- A shelf in a walking robot's trunk that the battery slides onto and rests on.
- Datum: the trunk's middle, at the height of the battery's underside; x right, y forward, z up.
- Battery: 8 kg, 140 wide with edges rounded 6, from y = -104 to 92. Allow three times its weight at each hard step.
- Two upright frame plates, inner faces at y = ±68. Each has M4 clearance holes at x = ±94, z = -4.
- Below, the covers of two hip drives reach z = -13, from x = 80 outward on both sides.
- A 7 mm leg cable passes down on each side, near x = ±84, y = 41.
- Dry, indoors.
- Number needed: five a year.

Three times 8 kg is 235 N, and the battery is longer than the gap between the frame plates, so it bears on the tray's front and rear rims. I mill the tray from 8 mm 6061 plate, 204 × 136 mm. That leaves 5 mm over the hip drives and 2 mm of metal on each side of an M4 thread in the edge.

Each rim is 10 mm wide and spans 188 mm between its screws. With 118 N spread over the battery's flat 128 mm, the moment is 59 × (94 - 32) = 3,660 N mm, or 34 MPa, far below the metal's 276.

So the middle can go. Two windows of 58 × 116 mm leave an 8 mm rib under the battery's centre. Two outer windows of 22 × 104 mm let the leg cables through. They are shorter, so that 16 mm of metal remains for the threaded holes, which run 11 mm deep.

The part in build123d (millimetres):

```python
"""Battery tray."""

from build123d import *

RIGHT, LEFT = 1, -1
SIDE = {RIGHT: "right", LEFT: "left"}
X = Vector(1, 0, 0)
Y = Vector(0, 1, 0)
PITCH = {2.5: 0.45, 3: 0.5, 4: 0.7, 5: 0.8, 6: 1, 8: 1.25}
CORE = {2.5: 2.05, 3: 2.5, 4: 3.3, 5: 4.2, 6: 5, 8: 6.8}
PELVIS_HALF_Y = 68
DECK_T = 8
DECK_HALF = 102
DECK_SCREW_X = 94
DOWN = (Align.CENTER, Align.CENTER, Align.MAX)


def both(spots):
    """Spots, and their mirror images."""
    return [(s * u, v) for u, v in spots for s in (1, -1)]


def on_y(y, spots):
    return [(u, y, v) for u, v in spots]


def facing(point, way):
    """A place at the point, with its z along way."""
    way = Vector(way).normalized()
    across = Y if abs(way.X) > 0.99 else X - way * way.X
    return Location(Plane(point, x_dir=across, z_dir=way))


def drill(points, way, d, depth, mode=Mode.SUBTRACT):
    """Round holes (or posts) from the points; way points back at the drill."""
    with Locations(*[facing(p, way) for p in points]):
        Cylinder(d / 2, depth, align=DOWN, mode=mode)


def tap(points, way, d, depth):
    """Blind tapped holes, drilled three pitches deeper than the thread."""
    drill(points, way, d, depth)
    drill(points, way, CORE[d], depth + 3 * PITCH[d])


def deck(half, screw_x, windows):
    """A shelf between the frame plates, its top at z = 0. windows: x, y, width, depth."""
    with BuildSketch() as plan:
        RectangleRounded(2 * half, 2 * PELVIS_HALF_Y, 3)
        for x, y, w, d in windows:
            with Locations((x, y)):
                RectangleRounded(w, d, 8, mode=Mode.SUBTRACT)
    extrude(plan.sketch, amount=-DECK_T)
    for side in SIDE:
        tap(on_y(side * PELVIS_HALF_Y, both([(screw_x, -DECK_T / 2)])), Y * side, 4, 9)


with BuildPart() as part:
    deck(DECK_HALF, DECK_SCREW_X, [(-33, 0, 58, 116), (33, 0, 58, 116), (-85, 0, 22, 104), (85, 0, 22, 104)])

result = part.part
```
